We need 300 pivot pins a year for a column that is turned by hand, a few times a week at most, through 90 degrees. The pin goes with the column and turns in a cast iron base.

Take the base's top face as datum. The base has a 30 mm bore down to a flat seat 18 mm below, spot-faced to 46 mm. The column's steel disc rests on the top face. It has a 30 mm pilot hole, 4 mm deep, and one M10 screw that comes down through its middle and reaches 24.5 mm beyond the pilot's floor. The pin is put in from below. A clamping lever's body comes within 31 mm of the axis there.

The pin must keep the column from tipping off its base: 5.4 kN of pull, in short blows. Oil mist is present, and nobody will grease it.

The job is a journal with a head, so I turn it from C45 bar and blacken it.

The shank is 29.95 mm, which turns in the 30 mm bore and also centres the disc in its pilot. From head to tip it measures 22.1 mm: 18 mm of base, 4 mm of pilot and 0.1 mm of play. The screw can therefore be pulled tight against the pilot's floor without clamping the base.

The head is 44 mm across and 8 mm thick. It fits the 46 mm spot face, and 5.4 kN on the ring outside the bore is only 7 MPa. An M10 thread runs right through, so the screw has its full 24.5 mm of engagement and the tap needs no blind end. A 0.6 mm chamfer at 45 degrees on the tip leads the pin into the pilot from below.

CAD program (FreeCAD, mm):

```python
"""Swivel pin, tip up; z = 0 is the head's upper face, 18.1 mm below the base's top face."""

import FreeCAD as App
import Part
from FreeCAD import Vector

BASE_FLANGE_T = 18
PIN_D, PIN_HEAD, PIN_PILOT = 30, (44, 8), 4


def turned(profile):
    """A solid of revolution about z from (diameter, z) pairs."""
    points = [Vector(d / 2, 0, z) for d, z in profile]
    face = Part.Face(Part.makePolygon(points + points[:1]))
    return face.revolve(Vector(0, 0, 0), Vector(0, 0, 1), 360)


PIN_L = BASE_FLANGE_T + PIN_PILOT + 0.1
PIN_PROFILE = [(PIN_D - 1.25, PIN_L), (PIN_D - 0.05, PIN_L - 0.6), (PIN_D - 0.05, 0), (PIN_HEAD[0], 0), (PIN_HEAD[0], -PIN_HEAD[1])]

pin = turned([(10, PIN_L), *PIN_PROFILE, (10, -PIN_HEAD[1])])

result = pin
Part.show(result)
```
